Design the shaft that takes the drive of a rotary indexing table from a belt pulley to the first gear pair. Positions count from the inner bearing's inner face.

- Two 6204 bearings, bore 20 mm, at 0 to 14 and 54 to 68 mm; end play 0.4 mm.
- Mating gear: 53 teeth, module 1.5, 20°, at 34 to 52 mm, on 54 mm centres. The shaft needs 19 teeth.
- Shaft seal 20 x 35 x 7 at 76 to 83 mm, with oil inside and dry air outside.
- Pulley at 91 to 118.5 mm: bore 16 mm, key 5 x 5 x 22. A disc on its outer face holds it, with an M6 screw into the shaft.
- Torque: the motor's peak of 8 N m × 72/25 = 23 N m, at every start, at up to 583 rpm.
- Belt pull: 23 N m / 57.3 mm = 400 N, at 104.5 mm.
- One per table, 400 a year.

Pinion and shaft are one piece, because a keyed pinion has no room. Nineteen teeth of module 1.5 have a root radius of 12.4 mm, and a keyway in a 20 mm bore would reach 12.8 mm.

The peak torque puts 23,000 / 14.25 = 1,610 N on a tooth, or 1,610 / (18 × 1.5 × 0.314) = 190 N/mm² at its root. Case-hardened 16MnCr5 suits that, and gives the seal a hard track. The hard case stops at 91 mm, so key seat and thread stay tough. Beside the key seat about 13 mm of core remains: 23,000 / 431 = 53 N/mm² in torsion.

The shaft is turned, hobbed, and ground between centres. The teeth are 22 mm wide and overlap the gear at both ends, whatever the end play. The 24 mm necks beside them lie below the 24.75 mm root circle, so the hob runs out freely, and they form the bearings' shoulders. The shaft ends 0.5 mm inside the pulley's face, so the disc clamps the pulley.

The key seat's roots have a radius of 0.2 mm. A 5 x 5 key has chamfers of 0.25 to 0.4 mm, and on roots of 0.5 mm it would ride 0.1 to 0.25 mm above the floor. The radius must be 0.25 mm at most.

The chamfer at 91 mm starts at 19 mm diameter, where the seal's lip asks for about 18 mm. Starting it at 18 mm would halve the pulley's shoulder, from 1 mm wide to 0.5 mm, so the seal goes on over a thin fitting sleeve that covers the edge. The sleeve slides on to the 20 mm track as far as 86 mm, past the chamfer's end at 89.5 mm, and comes off once the seal is home.

CAD program (CadQuery, mm):

```python
"""Input shaft, along z. The brief's zero, the inner bearing's inner face, is at z = 149; names in _X hold places along z."""

import math
import cadquery as cq

INPUT_MODULE = 1.5
INPUT_TEETH = 19
PRESSURE_ANGLE, BACKLASH = 20, 0.08
SEAT = 0.01
PITCH = {4: 0.7, 5: 0.8, 6: 1, 8: 1.25}
BREAK = 0.3
INSIDE_R = 0.5
LEAD_IN = (0.5, 1.5)
UNDERCUT_SIZES = (2.5, 0.3, 0.6, 15)  # DIN 509 E0.6x0.3: width, depth, radius, run-out angle
CENTRE_A25 = (2.5, 5.3, 4.6)
CENTRE_D6 = (5, 8, 3)
CARRIER_X = (145, 163)
BALL_BEARING = (20, 47, 14)
BEARING_X = (149, 203)
SHAFT_D = BALL_BEARING[0]
SHOULDER_D = 24
INPUT_PINION_X = (180, 202)
INPUT_KEY = (5, 5, 22)
KEYWAY, KEYWAY_R = {5: (3, 2.3, 0.4), 6: (3.5, 2.8, 0.4), 8: (4, 3.3, 0.4)}, 0.2  # depth in shaft and hub, the key's chamfer; root radius of the key seat, which clears a chamfer of 0.25
PULLEY_SEAT_D = 16
END_TAP_DEPTH = 14
PULLEY_X = (240, 267.5)
MOTOR_FACE_X = 227
MOTOR_SHAFT_L = 40
SHAFT_END_X = MOTOR_FACE_X + MOTOR_SHAFT_L
INPUT_KEY_X = sum(PULLEY_X) / 2


def polar(r, angle):
    return r * math.cos(math.radians(angle)), r * math.sin(math.radians(angle))


def turned_room(*points):
    """The room of a turned hole from its closed outline of (radius, z)."""
    return cq.Workplane("XZ").polyline(points).close().revolve(360, (0, 0, 0), (0, 1, 0))


def tip_diameter(module, teeth, shift=0):
    return module * (teeth + 2 + 2 * shift)


def tooth_gaps(start, end, module, teeth, shift=0, angle=PRESSURE_ANGLE, backlash=BACKLASH):
    """The rooms that a hob cuts between involute teeth, one of which stands on +x."""
    pressure, pitch_r = math.radians(angle), module * teeth / 2
    base_r, root_r, outer_r = pitch_r * math.cos(pressure), pitch_r + module * (shift - 1.25), pitch_r + module * (shift + 1.1)
    thickness = module * (math.pi / 2 + 2 * shift * math.tan(pressure)) - backlash

    def half_gap(r):
        roll = math.acos(min(base_r / r, 1))
        return 180 / teeth - math.degrees(thickness / 2 / pitch_r + math.tan(pressure) - pressure - math.tan(roll) + roll)

    radii = [base_r + (outer_r - base_r) * (k / 5) ** 1.5 for k in range(6)]
    right = [polar(r, -half_gap(r)) for r in radii]
    left = [polar(r, half_gap(r)) for r in reversed(radii)]
    root = half_gap(root_r)
    gap = (
        cq.Workplane("XY", origin=(0, 0, start))
        .moveTo(*polar(root_r, -root))
        .lineTo(*right[0])
        .spline(right[1:], includeCurrent=True)
        .threePointArc((outer_r, 0), left[0])
        .spline(left[1:], includeCurrent=True)
        .lineTo(*polar(root_r, root))
        .threePointArc((root_r, 0), polar(root_r, -root))
        .close()
        .extrude(end - start)
        .val()
    )
    return cq.Workplane("XY").polarArray(0, 180 / teeth, 360, teeth).eachpoint(lambda loc: gap.moved(loc))


# stepped shaft, with an undercut at each bearing shoulder
seat_r, shoulder_r = (SHAFT_D + SEAT) / 2, SHOULDER_D / 2
tip_r = tip_diameter(INPUT_MODULE, INPUT_TEETH) / 2
pulley_r = (PULLEY_SEAT_D + SEAT) / 2
wide, long = LEAD_IN
width, depth, radius, angle = UNDERCUT_SIZES
floor = seat_r - depth
run_out = depth / math.tan(math.radians(angle))

shaft = (
    cq.Workplane("XZ")
    .moveTo(0, BEARING_X[0])
    .lineTo(seat_r - wide, BEARING_X[0])
    .lineTo(seat_r, BEARING_X[0] + long)
    .lineTo(seat_r, CARRIER_X[1] - width)
    .lineTo(floor, CARRIER_X[1] - width + run_out)
    .lineTo(floor, CARRIER_X[1] - radius)
    .tangentArcPoint((radius, radius))
    .lineTo(shoulder_r - BREAK, CARRIER_X[1])
    .lineTo(shoulder_r, CARRIER_X[1] + BREAK)
    .lineTo(shoulder_r, INPUT_PINION_X[0] - 0.8)
    .tangentArcPoint((0.8, 0.8))
    .lineTo(tip_r - 0.5, INPUT_PINION_X[0])
    .lineTo(tip_r, INPUT_PINION_X[0] + 0.5)
    .lineTo(tip_r, INPUT_PINION_X[1] - 0.5)
    .lineTo(tip_r - 0.5, INPUT_PINION_X[1])
    .lineTo(shoulder_r + INSIDE_R, INPUT_PINION_X[1])
    .tangentArcPoint((-INSIDE_R, INSIDE_R))
    .lineTo(shoulder_r, BEARING_X[1] - BREAK)
    .lineTo(shoulder_r - BREAK, BEARING_X[1])
    .lineTo(floor + radius, BEARING_X[1])
    .tangentArcPoint((-radius, radius))
    .lineTo(floor, BEARING_X[1] + width - run_out)
    .lineTo(seat_r, BEARING_X[1] + width)
    .lineTo(seat_r, PULLEY_X[0] - long)
    .lineTo(seat_r - wide, PULLEY_X[0])  # a fitting sleeve covers this edge when the seal goes on
    .lineTo(pulley_r + INSIDE_R, PULLEY_X[0])
    .tangentArcPoint((-INSIDE_R, INSIDE_R))
    .lineTo(pulley_r, SHAFT_END_X - 0.5)
    .lineTo(pulley_r - 0.5, SHAFT_END_X)
    .lineTo(0, SHAFT_END_X)
    .close()
    .revolve(360, (0, 0, 0), (0, 1, 0))
)

# pinion teeth
shaft = shaft.cut(tooth_gaps(CARRIER_X[1], BEARING_X[1], INPUT_MODULE, INPUT_TEETH))

# milled key seat on the +x side
key_width, key_height, key_length = INPUT_KEY
key_seat = (
    cq.Workplane("YZ", origin=(PULLEY_SEAT_D / 2 - KEYWAY[key_width][0], 0, INPUT_KEY_X))
    .slot2D(key_length, key_width, 90)
    .extrude(key_height)
    .faces("<X")
    .edges()
    .fillet(KEYWAY_R)
)
shaft = shaft.cut(key_seat)

# centre hole of 60 degrees in the inner end
d, mouth, drill_depth = CENTRE_A25
z = BEARING_X[0]
centre_hole = turned_room(
    (0, z),
    (mouth / 2, z),
    (d / 2, z + (mouth - d) / 2 / math.tan(math.radians(30))),
    (d / 2, z + drill_depth),
    (0, z + drill_depth + 0.3 * d),
)
shaft = shaft.cut(centre_hole)

# tapped centre hole in the pulley end, drilled three pitches deeper than its thread
tap_d = 6
drill_d, mouth = CENTRE_D6[:2]
drill_depth = END_TAP_DEPTH + 3 * PITCH[tap_d]
z = SHAFT_END_X
tapped_hole = turned_room(
    (0, z),
    (mouth / 2, z),
    (tap_d / 2, z - (mouth - tap_d) / 2 / math.tan(math.radians(30))),
    (tap_d / 2, z - END_TAP_DEPTH),
    (drill_d / 2, z - END_TAP_DEPTH),
    (drill_d / 2, z - drill_depth),
    (0, z - drill_depth - 0.3 * drill_d),
)
result = shaft.cut(tapped_hole)
```
